Behind a robot's shoulder stands a cast neck full of cables, whose foot is open underneath on a flat face that slopes 40° from upright. That face is 62 mm long and 88 wide, with an opening 66 wide between its two rims, and has M4 threads 8 and 45 mm down from its upper edge, 38.5 mm to either side of the middle. The opening runs the face's whole length and on up the neck's upright back, whose 3 mm thick cover starts 3 mm above the face; two M6 screw heads stand close under the face's lower edge. Fitters need the opening closed against knocks and dust, and open again when they change a cable, on 1,500 robots a year that work indoors.

Nothing loads this lid but a knock, and the face it lies on is flat, so a flat blank is enough. I laser-cut it from 1.5 mm steel, tumble the edges because fitters handle it, and zinc plate it. A moulding would need a tool and do no more here.

It measures 61 x 87 mm. The sides stay 0.5 mm inside the casting's edges, so that no sharp edge stands out. The opening reaches down to the face's lower edge and runs on past its upper one. A lid that began 1 mm below the face's upper edge would leave a slot of 3.8 mm under the back's cover, so this one begins 3 mm above that edge, flush with the cover's outside, and leaves 0.7 mm. It ends 58 mm below the edge, about 4 mm short of the lower one, and leaves 2.7 mm at the foot. An end at 60 mm would halve that gap, but would catch on the two screw heads when the lid goes straight on or off. Dust still passes both gaps, so after plating a strip of soft self-adhesive foam, 5 mm wide and 5 mm thick, goes on the lid's inner side along both ends, between the rims. The cover's edge squeezes it by 0.7 mm and the neck's wall at the foot by 1.1 mm, which foam of 3 mm would miss by 0.4 mm. At the foot it leaves out the neck's earth pad, which itself fills 26 mm of the gap. The corners have a 2 mm radius.

Four 4.5 mm holes over the M4 threads give 0.25 mm of play all round, which takes up the scatter between the tapped casting and the cut sheet.

The part in CadQuery (millimetres):

```python
"""Gooseneck hatch."""

import cadquery as cq

CLEAR = {3: 3.4, 4: 4.5, 5: 5.5, 6: 6.6, 8: 9}
THIN = 1.5
NECK_FOOT_HALF = 44
NECK_FOOT_WALL = 11
NECK_RIM_Y = NECK_FOOT_HALF - NECK_FOOT_WALL / 2
NECK_HATCH_SCREWS = [(x, s * NECK_RIM_Y) for x in (8, 45) for s in (-1, 1)]

# Reaches up to the back's cover, and down as far as the neck's screw heads let it pass; foam inside both ends closes the gaps
hatch = (
    cq.Workplane("XY", origin=(-3, 0, 0))
    .box(58 + 3, 2 * (NECK_FOOT_HALF - 0.5), THIN, centered=(False, True, False))
    .edges("|Z")
    .fillet(2)
    .faces(">Z")
    .workplane(origin=(0, 0, 0))
    .pushPoints(NECK_HATCH_SCREWS)
    .hole(CLEAR[4])
)

result = hatch
```
